This post holds the foot of a tall marker mast upright at the edge of a small drone. Datum: the post's middle on the airframe's lower plate, z up, +y away from the aircraft, mm.

- Fixing: two M2.5 screws from below, at x = ±3.25. The plate's outer edge is at y = 3.7.
- Mast: a toy beam 7.4 wide and 103 long, upright on x = 0, with its back on y = 4 and its lower end at z = 10. M3 screws pass through it at z = 22 and z = 30.
- The mast carries a marker 168 above the plate and a light antenna, about 12 g in all.
- The ABS beam creeps under tight screws, so they may only be tightened lightly, to 0.07 N m. The mast must stay upright all the same.
- Indoor use, with steady vibration from the rotors.
- Needed: ten a year.

Lightly tightened screws cannot be trusted to hold a tall mast by friction. So the beam stands between two ribs, 7.6 mm apart and 3 mm high, from z = 14 to the top at z = 34. They hold it sideways over 20 mm, and the screws only press it back. Chamfers at the ribs' mouths let the beam slip in.

The seat is as deep as the post and widens it from 8 to 11.6 mm. That leaves 3.8 mm of material on each side of the 4 mm holes for the M3 inserts. The foot is 14.5 × 8 mm and 7 mm high, with two more inserts for the screws from below.

PA12 powder printing gives the ribs and cross holes in one piece without supports. It is also tough enough for inserts to be melted in close to an edge.

CAD program (FreeCAD, mm):

```python
"""Mast post. The far mast's post: two screws and two ribs hold its beam upright."""

import FreeCAD as App
import Part
from FreeCAD import Vector

M25_INSERT = 3.5
M3_INSERT = 4
INSERT_DEPTH = 5.5
LEAD_IN = 0.3
POST_SCREW_PITCH = 6.5
BEAM_W = 7.4
MAST_POST, MAST_POST_HOLES, POST_FOOT_H = (8, 8, 34), (22, 30), 7
MAST_RIB, MAST_RIB_H, MAST_PLAY = 2, 3, 0.1  # each mast stands between two ribs
FAR_SEAT = (14, MAST_POST[2], MAST_POST[1])


def both_sides(points):
    return [*points, *[(-u, v) for u, v in reversed(points)]]


def beam_seat(start, end, depth):
    """A pad with two ribs, between which a toy beam lies along x on z = 0."""
    half = BEAM_W / 2 + MAST_PLAY
    points = both_sides([(half + MAST_RIB, -depth), (half + MAST_RIB, MAST_RIB_H), (half + LEAD_IN, MAST_RIB_H), (half, MAST_RIB_H - LEAD_IN), (half, 0)])
    profile = Part.makePolygon([Vector(start, u, v) for u, v in [*points, points[0]]])
    return Part.Face(profile).extrude(Vector(end - start, 0, 0))


def slot(pitch, width, height):
    """A slot along x, standing on z = 0."""
    x, r = pitch / 2, width / 2
    edges = [
        Part.LineSegment(Vector(-x, -r, 0), Vector(x, -r, 0)).toShape(),
        Part.Arc(Vector(x, -r, 0), Vector(x + r, 0, 0), Vector(x, r, 0)).toShape(),
        Part.LineSegment(Vector(x, r, 0), Vector(-x, r, 0)).toShape(),
        Part.Arc(Vector(-x, r, 0), Vector(-x - r, 0, 0), Vector(-x, -r, 0)).toShape(),
    ]
    return Part.Face(Part.Wire(edges)).extrude(Vector(0, 0, height))


seat = FAR_SEAT
# the seat's x runs up the post, its z points along +y
place = App.Placement(
    Vector(0, MAST_POST[1] / 2, 0),
    App.Rotation(Vector(0, 0, 1), Vector(1, 0, 0), Vector(0, 1, 0), "ZXY"),
)
holes = MAST_POST_HOLES

foot = slot(POST_SCREW_PITCH, MAST_POST[1], POST_FOOT_H)
column = Part.makeBox(*MAST_POST, Vector(-MAST_POST[0] / 2, -MAST_POST[1] / 2, 0))
post = foot.multiFuse([column, beam_seat(*seat).transformed(place.toMatrix())]).removeSplitter()

for x in (-POST_SCREW_PITCH / 2, POST_SCREW_PITCH / 2):
    post = post.cut(Part.makeCylinder(M25_INSERT / 2, INSERT_DEPTH, Vector(x, 0, 0)))
for z in holes:
    post = post.cut(Part.makeCylinder(M3_INSERT / 2, 2 * MAST_POST[1], Vector(0, -MAST_POST[1], z), Vector(0, 1, 0)))

result = post.removeSplitter()
Part.show(result)
```
